Three 400 V coils stand in a row, and their inner ends must meet in a star point that also feeds the neutral terminal. Design the conductor that joins them.

Take the middle coil's axis as zero, with heights from the coils' tops. Three upright aluminium leads, each 40 mm wide, stand at -316, 0 and +316. Their front faces are in one plane and they end at a height of 145. At +225 a flexible copper link, 40 mm wide, comes down behind that same plane; its 13.5 mm hole is at 125.

The phase leads rise 12 mm in front of the plane at the same three places, at 231 V to you. Leave at least 5 mm of oil to them. Timber cleats reach up to 95.

Each coil carries 361 A, and the neutral may carry as much. Stay under 2.3 A/mm² everywhere. The oil gets to 100 °C. One per transformer, 1,200 a year.

Even with no neutral current this bar works hard: under balanced load each outer coil's 361 A flows along it to the middle. The hole for the copper link lies in one of those stretches, so the section there sets the size.

I use flat aluminium bar, 40 x 6 mm. Beside the 13.5 mm hole (40 - 13.5) × 6 = 159 mm² remain, which gives 361/159 = 2.27 A/mm². A 5 mm bar would run at 2.7. Elsewhere it is 1.5. Thicker bar would eat into the oil in front, where 6 of the 12 mm are now left to the phase leads.

Aluminium 1350 conducts well and welds directly to the three leads. The bar is sawn to length and drilled once, with no bends, because all four joints lie in one plane.

It is 672 mm long, so its ends are flush with the outer leads' edges. Standing from 105 to 145 high, it laps each lead over 40 x 40 mm and clears the cleats by 10 mm.

The part in FreeCAD (millimetres):

```python
"""Neutral bar. Origin in the middle of its hole, which lies at +225 from the middle coil's axis and 125 above the coils' tops."""

import FreeCAD as App
import Part
from FreeCAD import Vector

CLEAR = {5: 5.5, 6: 6.6, 8: 9, 10: 11, 12: 13.5, 16: 17.5}
LV_PITCH = 150
LV_XS = [k * LV_PITCH for k in (-1.5, -0.5, 0.5, 1.5)]  # c, b, a, neutral
LIMB_PITCH = 316
BAR_W = 40
BAR_T = 6
length = 2 * LIMB_PITCH + BAR_W
hole_from_end = LV_XS[3] + LIMB_PITCH + BAR_W / 2

bar = Part.makeBox(length, BAR_T, BAR_W, Vector(-hole_from_end, -BAR_T / 2, -BAR_W / 2))
hole = Part.makeCylinder(CLEAR[12] / 2, BAR_T + 2, Vector(0, -BAR_T / 2 - 1, 0), Vector(0, 1, 0))

result = bar.cut(hole)
Part.show(result)
```
